Background: coils are needle-wound round the twelve teeth of a motor core. At both ends of the core something must insulate the steel, guide the wire and, at one end, carry a connection board.

Requirements, from the core's end face and axis:
- teeth 7 mm wide, one of them at 0°, tips beginning at radius 25.7 mm, slots 27.35 to 40.95 mm along the tooth;
- 1.12 mm wire in three layers, 1.22 mm each; slot liners 0.5 mm thick stand out 1 mm;
- three 1.8 mm holes in the core at radius 43.8 mm, at 30°, 150° and 270°;
- board 1.6 mm thick, 87.6 mm across, with 2 mm notches in line with those holes;
- room: 14 mm high, but only 9 mm inside radius 36 mm at the end without the board; housing bore 92 mm, narrowing to 90.6 mm at the shoulder that stops the core at the board's end;
- the needle passes between neighbouring teeth, through slot openings of 2.6 mm; epoxy is poured in afterwards;
- 40,000 a year.

Twelve wire guides in one ring call for injection moulding. I use flame-retardant PBT with 30% glass, which stays stiff under the wire's pull.

Each tooth gets a rounded crown 3.5 mm high, so the wire bends round it and not over a steel edge. Three layers bring the coil to 3.5 + 3.66 = 7.2 mm, and the ring is 7.8 mm high to stay above them. An inner cheek 1.2 mm thick and 10.4 mm wide keeps the coil out of the bore. Neighbouring cheeks stand 3.5 mm apart for the needle. A continuous outer wall holds the other side and gives the board its seat.

Three 1.5 mm pegs run right through: 2.4 mm down into the core, and up through the board's notches. Their pattern is symmetrical, so one mould serves both ends. The flat underside is the parting face, and walls and cheeks lean 0.5° to release.

The part in FreeCAD (millimetres):

```python
"""End insulator. A crown on each tooth between an inner cheek and the outer wall; pegs locate it on the core, and the board on its wall."""

import math

import FreeCAD as App
import Part
from FreeCAD import Vector

TEETH = 12
TOOTH_W = 7
SHOE_X = 27.35
LINER_T = 0.5
LINER_OUT = 1
PEG_R = 43.8
PEG_D = 1.5
PEG_L = 2.4
PEGS = 3
WALL_IN, WALL_OUT, CHEEK_T, CHEEK_W, INSULATOR_H = 42.7, 44.9, 1.2, 10.4, 7.8
WIRE_PITCH = 1.22
CROWN_FLAT = 3
LAYER_Y = [TOOTH_W / 2 + LINER_T + WIRE_PITCH * (k + 0.5) for k in range(3)]
BOARD_T = 1.6


def polar(r, angle):
    return r * math.cos(math.radians(angle)), r * math.sin(math.radians(angle))


def slope(angle):
    return math.tan(math.radians(angle))


PEG_SPOTS = [polar(PEG_R, 90 + 360 / PEGS * (k + 0.5)) for k in range(PEGS)]


def half_section(corners, y=0):
    """A face through corners (x, z)."""
    points = [Vector(x, y, z) for x, z in corners]
    return Part.Face(Part.makePolygon(points + points[:1]))


def rounded_bar(corners, radius, start, end):
    """A bar along X through corners (y, z), with its two top edges rounded."""
    points = [Vector(start, y, z) for y, z in corners]
    bar = Part.Face(Part.makePolygon(points + points[:1])).extrude(Vector(end - start, 0, 0))
    top = max(z for y, z in corners)
    edges = [e for e in bar.Edges if e.CenterOfMass.z > top - 0.01 and e.BoundBox.YLength < 0.01]
    return bar.makeFillet(radius, edges)


CROWN_H = LINER_OUT + LAYER_Y[0] - CROWN_FLAT / 2 - WIRE_PITCH / 2

lean, cheek = INSULATOR_H * slope(0.5), SHOE_X - CHEEK_T
wall = half_section([(WALL_IN, 0), (WALL_OUT, 0), (WALL_OUT - lean, INSULATOR_H), (WALL_IN + lean, INSULATOR_H)])
wall = wall.revolve(Vector(0, 0, 0), Vector(0, 0, 1), 360)

side, shoulder = TOOTH_W / 2, TOOTH_W / 2 + LINER_T - CROWN_FLAT / 2
crown = [(-side, 0), (side, 0), (side - 0.05, CROWN_H), (0.05 - side, CROWN_H)]
plate = [(-CHEEK_W / 2, 0), (CHEEK_W / 2, 0), (CHEEK_W / 2 - lean, INSULATOR_H), (lean - CHEEK_W / 2, INSULATOR_H)]

# the cheek's two broad faces lean towards each other, from full thickness at z = 0
draft = half_section([(cheek, 0), (SHOE_X, 0), (SHOE_X - lean, INSULATOR_H), (cheek + lean, INSULATOR_H)], -CHEEK_W)
draft = draft.extrude(Vector(0, 2 * CHEEK_W, 0))
tooth = rounded_bar(plate, 2.5, cheek - 1, SHOE_X + 1).common(draft)
tooth = tooth.fuse(rounded_bar(crown, shoulder, cheek + CHEEK_T / 2, WALL_IN + 1))
teeth = [tooth.rotated(Vector(0, 0, 0), Vector(0, 0, 1), 360 / TEETH * k) for k in range(TEETH)]

peg = Part.makeCylinder(PEG_D / 2, PEG_L + INSULATOR_H + BOARD_T, Vector(0, 0, -PEG_L))
peg = peg.makeChamfer(0.3, [e for e in peg.Edges if e.CenterOfMass.z < -PEG_L + 0.01])
pegs = [peg.translated(Vector(x, y, 0)) for x, y in PEG_SPOTS]

result = wall.multiFuse(teeth + pegs).removeSplitter()
Part.show(result)
```
